Design the rail that a drone's camera mount is clamped to. Two of them run side by side under the hub. Lengthwise positions are from the rail's middle.

- Hangers at ±73 hold it in rubber grommets with a 9.8 mm bore.
- Slit clamps at ±54, bored 10.04 mm, grip it and carry the camera mount. They must slide along it when slack.
- A flat crosspiece is fixed across each end by one M3 screw on the rail's axis.
- The rail goes in endways, through grommets and clamps. It may be up to 200 mm long.
- Hard landing: 24 N down at each clamp.
- Used outdoors. 240 a year.

The clamps and grommets call for a smooth 10 mm round, so bar stock supplies the working surface and only the ends need machining. I use 6061 aluminium, faced and tapped on the lathe, then anodised for outdoor use.

It stays solid. Each end needs an M3 thread on the axis, and a solid rod takes it directly, 7 mm deep, where a tube would need plugs. The cost is small: the whole rail weighs 40 g. Strength is ample, as 24 N at a clamp 19 mm from its hanger gives 456 N mm over 98 mm³, under 5 MPa.

The length is 188 mm, which puts the ends 21 mm beyond the hangers' centres. A 0.2 mm chamfer at each end helps the rail through rubber and clamps. There are no shoulders or flats, so a clamp can grip anywhere along it.

The part in FreeCAD (millimetres):

```python
"""Payload rail. It runs along Z from one end at z = 0, so its middle is at z = 94."""

import FreeCAD as App
import Part
from FreeCAD import Vector

PITCH = {2: 0.4, 2.5: 0.45, 3: 0.5, 4: 0.7}
THREAD_DEPTH = 7
RAIL_D = 10
RAIL_LENGTH = 188


def tapped(shape, mouths, size, depth):
    """Blind threads under the given planes, with the tap drill running on by five pitches."""
    for point, outward in mouths:
        thread = Part.makeCylinder(size / 2, depth, point, -outward)
        drill = Part.makeCylinder((size - PITCH[size]) / 2, depth + 5 * PITCH[size], point, -outward)
        shape = shape.cut(thread).cut(drill)
    return shape


diameter = RAIL_D
length = RAIL_LENGTH
thread_depth = THREAD_DEPTH

part = Part.makeCylinder(diameter / 2, length)
part = part.makeChamfer(0.2, [e for e in part.Edges if isinstance(e.Curve, Part.Circle)])
if thread_depth:
    mouths = [(Vector(0, 0, length), Vector(0, 0, 1)), (Vector(0, 0, 0), Vector(0, 0, -1))]
    part = tapped(part, mouths, 3, thread_depth)
else:
    part = part.cut(Part.makeCylinder(3 / 2, length))

result = part
Part.show(result)
```
